Each end of a gripper's swing is stopped by a ball that runs out of a curved race and presses on a shock absorber. The piece between ball and absorber is wanted, two per product, 1,000 a year.

- Datum: the absorber's front face; distances run toward the ball.
- Absorber rod Ø2.5, its tip chamfered 0.2 mm, standing out 5 mm when pushed in. Stroke 5 mm.
- At the end of the swing this piece rests on the front face, which is the hard stop, and the Ø6.5 ball's centre is then at 19.9.
- It slides in a Ø6.7 bore, which meets the race's bend near the ball.
- It is changed together with the absorber, out through the M8×1 thread.
- Force: 170 N in normal braking, 400 N at the absorber's limit.

The M8×1 thread has a core of about 6.9 mm, so Ø6.5 passes it and also runs freely in the bore. A round pin is turned work; 16MnCr5, case hardened and ground, stands the ball's pressure.

The length follows from the stop. With the slide on the absorber's face, the ball's centre is at 19.9, so the pin is 16.95 mm long to its rim. The ball sits in a shallow hollow of 10 mm radius, 0.3 mm deep, which spreads the contact.

Over the last 3 mm the nose tapers to Ø5.5 to clear the bend of the race.

The rod enters a Ø2.6 hole, which leaves a gap for adhesive. Its tip seats in the cone at the bottom, so the braking force goes through metal and the bond only keeps the pieces together.

The part in CadQuery (millimetres):

```python
"""Stop slide. Bonded on an absorber's rod, it lands on the absorber's nose."""

from math import radians, sin
import cadquery as cq

BREAK = 0.3
BOND_PLAY = 0.1
SIDE = 64
HALF = SIDE / 2
SWING = 90
REST_ANGLE = 90 - SWING / 2  # from +X, at the end of the swing, of the swivel's lug that pushes the ball

TRACK_R = 21
BALL_D = 6.5
BALL_ANGLE = 48
SLIDE_HOLLOW_R = 10
SLIDE_HOLLOW_H = 0.3
ABSORBER_IN = 11
ABSORBER_ROD_D = 2.5
ABSORBER_ROD_OUT = 5
ABSORBER_NOSE_Y = ABSORBER_IN - HALF
SLIDE_L = TRACK_R * sin(radians(REST_ANGLE - BALL_ANGLE)) - BALL_D / 2 + SLIDE_HOLLOW_H - ABSORBER_NOSE_Y
SLIDE_NOSE_D, SLIDE_NOSE_L = 5.5, 3  # the taper clears the race's bend
SLIDE_HOLE_D = ABSORBER_ROD_D + BOND_PLAY
SLIDE_HOLE_DEPTH = ABSORBER_ROD_OUT - 0.15  # the rod's tip seats in the drill's cone


def turned(points):
    """Revolves a line of (diameter, station) points, closed along the axis."""
    line = [(d / 2, s) for d, s in points]
    return (
        cq.Workplane("XZ")
        .polyline([(0, line[0][1]), *line, (0, line[-1][1])])
        .close()
        .revolve(360, (0, 0), (0, 1))
    )


hollow = cq.Workplane(origin=(0, 0, SLIDE_L - SLIDE_HOLLOW_H + SLIDE_HOLLOW_R)).sphere(SLIDE_HOLLOW_R)

drill = (
    cq.Workplane("XZ")
    .polyline([
        (0, 0),
        (SLIDE_HOLE_D / 2, 0),
        (SLIDE_HOLE_D / 2, SLIDE_HOLE_DEPTH),
        (0, SLIDE_HOLE_DEPTH + 0.3 * SLIDE_HOLE_D),
    ])
    .close()
    .revolve(360, (0, 0), (0, 1))
)

slide = (
    turned([
        (BALL_D - 2 * BREAK, 0),
        (BALL_D, BREAK),
        (BALL_D, SLIDE_L - SLIDE_NOSE_L),
        (SLIDE_NOSE_D, SLIDE_L),
    ])
    .cut(hollow)
    .cut(drill)
)

result = slide
```
